- A strip behind the edge of a housing door; the door's screws hold in it.
- Datum: the line through the door's two M6 screws, which are 230 mm apart.
- Door: 2.5 mm sheet, its edge 20 mm beyond that line.
- Housing: 2.5 mm sheet in the same plane, starting 24 mm beyond the line. The jamb is welded behind it.
- Room behind the sheets: 7.5 mm at the tightest corner, where an air duct passes.
- The door comes off at every refuelling, so the threads must last. The machine shakes.
- One jamb stands at the front and one at the rear edge of both the left and the right door. That makes eight a year.

Threads cut in the 2.5 mm housing sheet would have two and a half turns and strip early. A 6 mm plate gives M6 six full turns and still fits the 7.5 mm of room. S235 is enough, since it only holds a light door.

The plate is 60 × 280 mm, laser cut, with 5 mm corners. From the screw line it reaches 42 mm toward the housing, so 18 mm laps behind the fixed sheet for the weld. It reaches 18 mm the other way, which gives the door a flat rest round its screws.

It runs 25 mm past each screw. With both ends alike, the same plate turned half round fits the door's other edge, so one profile serves all four places. The threads are cut after welding, where heat cannot spoil them.

The part in FreeCAD (millimetres):

```python
"""Door jamb."""

import FreeCAD as App
import Part
from FreeCAD import Vector


def grid(xs, ys):
    return [(x, y) for x in xs for y in ys]


JAMB_T = 6
DOOR_SCREWS = grid((-250, 55), (190, 420))


def make_door_jamb():
    ups = [s for _, s in DOOR_SCREWS[:2]]
    x0, x1, y0, y1 = -18, 42, ups[0] - 25, ups[1] + 25
    jamb = Part.makeBox(x1 - x0, y1 - y0, JAMB_T, Vector(x0, y0, 0))
    corners = [e for e in jamb.Edges if e.BoundBox.ZLength > JAMB_T / 2]
    jamb = jamb.makeFillet(5, corners)
    for x, y in grid([0], ups):
        jamb = jamb.cut(Part.makeCylinder(6 / 2, JAMB_T + 2, Vector(x, y, -1)))
    return jamb


result = make_door_jamb()
Part.show(result)
```
